At the tip of each drone arm two motors sit back to back on a mount split in halves. This is the upper half; 80,000 a year.

Datum: the rotor axis, and the split plane between the halves.

- **Motor:** sits 40 mm up, on four M5 screws at ±17 x ±17 mm. Three leads come down 41 mm outboard, 12 mm apart.
- **Speed controller:** a finned tray, 85 x 98 mm, hangs under the motor's seat on M4 screws at (58, ±22) and (−2, ±43) mm. It is cooled by air drawn through toward the motor, entering 32 mm inboard.
- **Arm:** a 50 mm carbon tube crosses the split plane 87 mm inboard at 3°, rising inboard, and ends 54 mm inboard. It has a 6.1 mm hole 105 mm inboard to set its rotation.
- **Lower half:** threaded for M5 at 112 and 66 mm inboard, ±32 mm.
- **Arm sleeve:** a plastic cover round the clamp, held to this half by an M3 screw 87 mm inboard, on a seat 31.8 mm above the tube's axis.
- **Pod shells:** two plastic shells enclose the mount. Each has an air intake, 26 x 15 mm, that plugs in from its side, centred on the split plane 32 mm inboard. A lamp's wires enter there too.

The rotor lifts 178 N at most and reacts 15 N m. Wet.

The half must hold a motor, house its controller and grip the tube, so it is an upturned cup with half a clamp on its inboard side. That much shape at 80,000 a year suits a die casting in A380, painted, with only the screw holes drilled afterwards.

The cup's wall is about 2.5 mm and its floor, the motor's seat, 3.5 mm. Windows in the floor pass the leads and let the motor draw air over the controller's fins; notches in the side walls admit it.

The saddle holds about 69 mm of tube, and a step behind it stops the tube's end. A cast, tapered peg enters the tube's hole and sets the rotor's cant. The half stops 0.3 mm short of the split plane, so the screws close on the tube and not on the other half.

Thrust pulls hardest on the two screws nearer the rotor: 178 N x 112 / 46 / 2 = 217 N each.

CAD program (CadQuery, mm):

```python
"""Upper motor mount. One half of the twin mount: a cup that carries a motor, with half of the clamp for the arm tube."""

import math
import cadquery as cq

SIDES = 1, -1
DRAFT = 1.5
CLEAR = {3: 3.4, 4: 4.5, 5: 5.5, 6: 6.6}
ARM_L, POD_TOE = 700, 3
TUBE_D, TUBE_BORE, TUBE_FROM, TUBE_L = 50, 46, 34, 612
SADDLE, MOUNT_H, MOUNT_GAP, MOUNT_FLOOR = -87, 40, 0.3, 3.5
MOUNT_PLAN = (-49, 81, 54, 26, 42)  # x from, x to, half width, corner radius at each end
PEG_AT, PEG_D = -18, 6  # each saddle has a peg in the tube
CLAMP_SCREWS, CLAMP_BOSS = [(x, y * 32) for x in (-112, -66) for y in SIDES], 14
SLEEVE_SEAT = 31.8
INTAKE_X = -32
INTAKE_W = 26
INTAKE_H = 15
ESC_SCREWS = [(x, side * y) for x, y in ((58, 22), (-2, 43)) for side in SIDES]
PHASE_X = 41
MOTOR_SCREWS = [(a * 17, b * 17) for a in SIDES for b in SIDES]
CENTRE = [(0, 0)]


def tan(degrees):
    return math.tan(math.radians(degrees))


def centred(width, height, radius, x):
    return x - width / 2, x + width / 2, height / 2, radius, radius


def outline(plan, z, inset=0):
    """The wire of a rounded rectangle at height z, moved in by inset."""
    x0, x1, y, r0, r1 = plan
    x0, x1, y, r0, r1 = x0 + inset, x1 - inset, y - inset, r0 - inset, r1 - inset
    return (
        cq.Workplane("XY", origin=(0, 0, z))
        .moveTo(x0 + r0, -y)
        .lineTo(x1 - r1, -y)
        .tangentArcPoint((r1, r1))
        .lineTo(x1, y - r1)
        .tangentArcPoint((-r1, r1))
        .lineTo(x0 + r0, y)
        .tangentArcPoint((-r0, -r0))
        .lineTo(x0, r0 - y)
        .tangentArcPoint((r0, -r0))
        .close()
        .val()
    )


def stack(plan, levels):
    """A ruled loft through one outline at levels (z, inset)."""
    return cq.Workplane(obj=cq.Solid.makeLoft([outline(plan, z, inset) for z, inset in levels], True))


def pad(plan, z0, z1, draft=DRAFT):
    """An outline extruded from z0 to z1, narrowing by its draft."""
    return stack(plan, [(z0, 0), (z1, (z1 - z0) * tan(draft))])


def posts(spots, d, z0, z1, draft=0, plane="XY"):
    """Round bosses, d across at z0 and narrowing toward z1."""
    return (
        cq.Workplane(plane)
        .workplane(offset=z0)
        .pushPoints(spots)
        .circle(d / 2)
        .extrude(z1 - z0, taper=draft)
    )


def turn(profile, plane):
    """A half section (x, radius) revolved about the plane's x."""
    return cq.Workplane(plane).polyline(profile).close().revolve(360, (0, 0, 0), (1, 0, 0))


def intake_notch():
    """The pod shells' intakes plug in here, and the lamp's wires pass over them."""
    w, h = INTAKE_W / 2 + 0.2, INTAKE_H / 2 + 0.3
    half = [(w + 0.15, -1), (w, h), (4, h), (3, h + 5.5)]
    corners = [(INTAKE_X + x, z) for x, z in half] + [(INTAKE_X - x, z) for x, z in reversed(half)]
    notch = cq.Workplane("XZ").polyline(corners).close().extrude(80, both=True)
    for (x, z), radius in zip(half[1:], (3, 1, 2)):
        notch = (
            notch.edges("|Y")
            .filter(lambda e: math.hypot(abs(e.Center().x - INTAKE_X) - x, e.Center().z - z) < 0.01)
            .fillet(radius)
        )
    return notch


saddle = cq.Plane(
    origin=(SADDLE, 0, 0),
    xDir=(math.cos(math.radians(POD_TOE)), 0, -math.sin(math.radians(POD_TOE))),
    normal=(math.sin(math.radians(POD_TOE)), 0, math.cos(math.radians(POD_TOE))),
)
tube_end = TUBE_FROM + TUBE_L - ARM_L - SADDLE

# cup, tube clamp and bosses
mount = (
    stack(MOUNT_PLAN, [(0, 0), (MOUNT_H - 2, 1), (MOUNT_H, 3)])
    .union(turn([(-39, 0), (-36, TUBE_D / 2 + 3), (48, TUBE_D / 2 + 3), (48, 0)], saddle))
    .union(pad((-120, -36, 38, 7, 7), 0, 4))
    .union(posts(CLAMP_SCREWS, 13, 0, CLAMP_BOSS, DRAFT))
    .union(posts(CENTRE, 9, TUBE_D / 2, SLEEVE_SEAT, 6, saddle))
)

# inside of the cup and seat of the tube
mount = mount.cut(
    stack(MOUNT_PLAN, [(-1, 2.5), (MOUNT_H - MOUNT_FLOOR - 1.5, 3.4), (MOUNT_H - MOUNT_FLOOR, 4.9)])
).cut(
    turn(
        [(-45, 0), (-45, TUBE_D / 2), (tube_end, TUBE_D / 2), (tube_end + 0.6, 21), (52, 21), (52, 0)],
        saddle,
    )
)

# peg, narrowing toward the tube's axis
peg_r, peg_l = (PEG_D + 0.1) / 2, TUBE_D / 2 + 0.7 - TUBE_BORE / 2
peg = cq.Solid.makeCone(
    peg_r - peg_l * tan(POD_TOE + 1), peg_r, peg_l, cq.Vector(PEG_AT, 0, TUBE_BORE / 2)
)
mount = mount.union(cq.Workplane(obj=peg.moved(saddle.location)))

# the halves of the clamp meet with a gap
mount = mount.cut(cq.Workplane("XY").box(500, 500, 100).translate((0, 0, MOUNT_GAP - 50)))

# openings
floor = (MOUNT_H - MOUNT_FLOOR - 0.5, MOUNT_H + 0.5)
mount = mount.cut(posts(CENTRE, 22, *floor, 3))
for window in (centred(11, 36, 4, PHASE_X), centred(7, 28, 3, 56), centred(7, 24, 3, 68)):
    mount = mount.cut(pad(window, *floor, 3))
mount = mount.cut(intake_notch())

# screw holes
result = (
    mount.cut(posts(MOTOR_SCREWS, CLEAR[5], *floor))
    .cut(posts(ESC_SCREWS, CLEAR[4], *floor))
    .cut(posts(CENTRE, 3, 20, SLEEVE_SEAT + 1, plane=saddle))
    .cut(posts(CLAMP_SCREWS, CLEAR[5], 0, CLAMP_BOSS + 1))
)
```
